To find a pallet's edge, a shuttle looks up through a 12 mm window in its deck with an M18 x 1 photocell, and this part holds the cell; two per shuttle make 100 a year. Two upright plates, both 8 mm thick, meet in a corner below the window with their top edges level. Measured from the corner's outer edges, the window's centre is 30 mm in along one plate and 34 mm in along the other. The lowered deck is 33 mm above the plates' tops. The cell weighs 60 g, has 7.5 mm of thread ahead of its lock nut and 34 mm of body behind it, and must be changeable from inside the chassis.

The corner already offers two edges at the right height, so a small flat plate laid on top of them is all the bracket needed. It measures 50 by 52 mm, flush with the corner's outer edges, and is welded along both plates.

Its thickness comes from the cell. With 8 mm, the 7.5 mm of thread ahead of the nut ends just below the upper face, so the lens is shielded and nothing stands up towards the deck. That leaves 25 mm to the lowered deck.

The M18 x 1 thread is cut into the plate, and the nut locks the cell from below, so it screws out downwards into the chassis. The weight is negligible, and S355 is chosen only because the neighbouring plates are cut from the same 8 mm sheet, where a piece this small fits between larger ones.

CAD program (FreeCAD, mm):

```python
"""Cell lug.

X and Y are measured from the shuttle's middle: the corner's outer edges are at x = 165 and y = -554.
Z is measured upwards from the top edges of the two upright plates.
"""

import FreeCAD as App
import Part
from FreeCAD import Vector

SIDES = (-1, 1)
PLATE = 8
CHASSIS_Y = 546
MOTOR_WALL_X = 165
EDGE_CELLS = [(-s * 195, s * 520) for s in SIDES]


def rect(u0, u1, v0, v1, height, r=0):
    """A rectangular plate between two corners, with its upright edges rounded."""
    box = Part.makeBox(u1 - u0, v1 - v0, height, Vector(u0, v0, 0))
    if r:
        upright = [e for e in box.Edges if e.BoundBox.ZLength > height / 2]
        box = box.makeFillet(r, upright)
    return box


x, y = EDGE_CELLS[0]
part = rect(MOTOR_WALL_X, x + 20, -CHASSIS_Y - PLATE, y + 18, PLATE, 3)
part = part.cut(Part.makeCylinder(18 / 2, PLATE + 2, Vector(x, y, -1)))

result = part
Part.show(result)
```
